At 840,000 a year, this pin joins the links of a wrench's chain, and any one of them but the first may also be dropped into the wrench's hook to close the loop. Measured from the pin's mid-length, two swinging plates with 6.0 mm holes (on the first pin, the wrench's own web with the same hole) fill the first 1.5 mm on each side. Next, from 1.65 to 3.15 mm, comes a plate with a 5.3 mm hole (±0.045 mm, 40 HRC), put on from the pin's end, which must stay fixed to the pin. The hook's two prongs reach from 3.5 to 8.5 mm, with open seats 4.8 mm wide, and the pin mustn't stand out beyond them. The chain, oiled but often wet, pulls with 7.5 kN, at worst through the two swinging plates, while the prongs hold the ends. The maker can't grind small parts.

In the hook the pin is a beam, with 3.75 kN on each end. The ends are 4.5 mm thick to drop into the seats. At that size throughout, the middle would see 3.75 kN × 5.0 mm / 8.95 mm³ = 2,100 MPa, too much even for hardened 42CrMo4, which yields at about 1,500 MPa at 52 HRC. A 5.9 mm collar brings it to 930 MPa there and 990 MPa at the collar's shoulder, and gives the swinging plates 0.1 mm of play.

Beside the collar, a straight knurl of 5.32 mm mean size cuts into each fixed plate. Its crests bridge the scatter of an unground pin and hole. A 45° cone leads the plate on. Radii of 0.5 mm at the collar and 1 mm at the cone's foot ease the steps.

All steps fall away from the middle, so the pin can be cropped from wire, upset and roll-knurled. At 16 mm long it ends 0.5 mm inside each prong's face.

CAD program (CadQuery, mm):

```python
"""Pin."""

from math import radians, sqrt, tan
import cadquery as cq

PIN_D, PIN_L, PIN_EDGE = 4.5, 16, 0.4
DIMPLE_D, DIMPLE_FLOOR, DIMPLE_DEPTH = 2.6, 2, 0.3
OUTER_HOLE, INNER_HOLE = 5.3, 6
COLLAR_D, COLLAR_L = INNER_HOLE - 0.1, 2.8  # the inner plates turn on it
SHOULDER_R, FOOT_R = 0.5, 1  # a hooked pin bends, so both steps are blended; the outer plates are pressed to the stack's height, their tumbled edge on the shoulder's radius
KNURL_D, KNURL_TO = OUTER_HOLE + 0.02, 3  # a straight knurl on each side of the collar, drawn at its mean size: its crests stand 0.08 higher and cut into the plate
KNURL_FROM = COLLAR_L / 2 + sqrt(SHOULDER_R**2 - (SHOULDER_R - (COLLAR_D - KNURL_D) / 2) ** 2)
LEAD_IN = (KNURL_D - PIN_D) / 2  # a cone that leads the plate on, and centres the chain between the prongs


def pin_line():
    """From the collar over the knurl and the cone to the middle of one end."""
    end = PIN_L / 2
    foot = KNURL_TO + LEAD_IN
    tangent = FOOT_R * tan(radians(22.5))  # the cone stands at 45 degrees
    step = tangent / sqrt(2)
    return (
        cq.Workplane("XZ")
        .moveTo(COLLAR_D / 2, COLLAR_L / 2)
        .radiusArc((KNURL_D / 2, KNURL_FROM), SHOULDER_R)
        .lineTo(KNURL_D / 2, KNURL_TO)
        .lineTo(PIN_D / 2 + step, foot - step)
        .radiusArc((PIN_D / 2, foot + tangent), FOOT_R)
        .lineTo(PIN_D / 2, end - PIN_EDGE)
        .lineTo(PIN_D / 2 - PIN_EDGE, end)
        .lineTo(DIMPLE_D / 2, end)
        .lineTo(DIMPLE_FLOOR / 2, end - DIMPLE_DEPTH)
        .lineTo(0, end - DIMPLE_DEPTH)
    )


result = (
    pin_line()
    .lineTo(0, 0)
    .lineTo(COLLAR_D / 2, 0)
    .close()
    .revolve(360, (0, 0, 0), (0, 1, 0))
    .mirror("XY", union=True)
)
```
